The driving camera of a tracked robot is held from both sides, by one of these parts on each. Take the deck below the camera's middle as datum. The camera weighs 0.65 kg, is 59 mm across at its thickest, and has a flat lug on each side, 60 mm apart over both. In each lug is an M6 thread 76 mm up and another 15 mm below it. The deck offers two M5 threads per side, 15 mm out from the middle and 30 apart. The crew must be able to tilt the camera 30° up or down and lock it with a key. It is shaken, hosed down and knocked; 200 a year.

A bent angle is enough: one leg on the deck, one beside the camera. I cut it by laser from 3 mm 304 and fold it once. The lock will be slackened and tightened often, and paint would wear off under the screw heads, so the steel is stainless and bare.

The upright's inner face stands 30 mm from the middle, flat against the lug, and clears the camera's thickest part by half a millimetre. At 76 mm height a 6.6 mm hole takes the pivot screw. Round it, 15 mm below, runs a curved slot that allows 30° each way. The second screw clamps in it, so the angle doesn't depend on friction at one screw alone.

The leg on the deck turns inward under the camera, where it takes no extra width, and ends just short of the middle so that its opposite fits too. It is 56 mm wide, which steadies the camera fore and aft, and the upright tapers to 40 at the top.

The model, in FreeCAD:

```python
"""Camera bracket. One of two cheeks."""

import math

import FreeCAD as App
import Part
from FreeCAD import Vector

SIDES = (-1, 1)
CAMERA_RISE = 76
CAMERA_D = 56
CAMERA_CLAMP = 15
CAMERA_SWING = 30
CAMERA_SCREWS = 30

BRACKET_T, CAMERA_LUG = 3, CAMERA_D + 4

START = 0.2
HALF = CAMERA_LUG / 2 + BRACKET_T
HEIGHT = CAMERA_RISE + 11
BASE_W, TOP_W = 56, 40
SCREW_D = 5.5
CLAMP_D = 6.6


def polar(radius, angle):
    """A vector in the YZ plane, its angle measured from +y towards +z."""
    a = math.radians(angle)
    return Vector(0, radius * math.cos(a), radius * math.sin(a))


def arc(a, b, c):
    return Part.Arc(a, b, c).toShape()


def line(a, b):
    return Part.LineSegment(a, b).toShape()


# Base flat and bend, with an inside radius of one thickness
inner, outer = BRACKET_T, 2 * BRACKET_T
bend = Vector(HALF - outer, -BASE_W / 2, outer)
diagonal = Vector(math.sqrt(0.5), 0, -math.sqrt(0.5))
p1 = Vector(START, -BASE_W / 2, 0)
p2 = bend + Vector(0, 0, -outer)
p3 = bend + Vector(outer, 0, 0)
p4 = bend + Vector(inner, 0, 0)
p5 = bend + Vector(0, 0, -inner)
p6 = Vector(START, -BASE_W / 2, BRACKET_T)
profile = Part.Wire([
    line(p1, p2),
    arc(p2, bend + diagonal * outer, p3),
    line(p3, p4),
    arc(p4, bend + diagonal * inner, p5),
    line(p5, p6),
    line(p6, p1),
])
base = Part.Face(profile).extrude(Vector(0, BASE_W, 0))

# Upright flat, tapering to the top
upright = Part.Face(Part.makePolygon([
    Vector(HALF, -BASE_W / 2, outer),
    Vector(HALF, BASE_W / 2, outer),
    Vector(HALF, TOP_W / 2, HEIGHT),
    Vector(HALF, -TOP_W / 2, HEIGHT),
    Vector(HALF, -BASE_W / 2, outer),
])).extrude(Vector(-BRACKET_T, 0, 0))

bracket = base.fuse(upright).removeSplitter()

# Camera pivot
pivot = Vector(0, 0, CAMERA_RISE)
cuts = [Part.makeCylinder(CLAMP_D / 2, CAMERA_LUG, pivot, Vector(1, 0, 0))]

# Curved clamp slot below the pivot
r = CLAMP_D / 2
first, last = 270 - CAMERA_SWING, 270 + CAMERA_SWING
near, far = CAMERA_CLAMP - r, CAMERA_CLAMP + r
slot = Part.Wire([
    arc(pivot + polar(far, first), pivot + polar(far, 270), pivot + polar(far, last)),
    arc(pivot + polar(far, last),
        pivot + polar(CAMERA_CLAMP, last) + polar(r, last + 90),
        pivot + polar(near, last)),
    arc(pivot + polar(near, last), pivot + polar(near, 270), pivot + polar(near, first)),
    arc(pivot + polar(near, first),
        pivot + polar(CAMERA_CLAMP, first) + polar(r, first - 90),
        pivot + polar(far, first)),
])
cuts.append(Part.Face(slot).extrude(Vector(CAMERA_LUG, 0, 0)))

# Screw holes in the base
for side in SIDES:
    at = Vector(CAMERA_SCREWS / 2, side * CAMERA_SCREWS / 2, 0)
    cuts.append(Part.makeCylinder(SCREW_D / 2, BRACKET_T, at))

for tool in cuts:
    bracket = bracket.cut(tool)

result = bracket.removeSplitter()
Part.show(result)
```
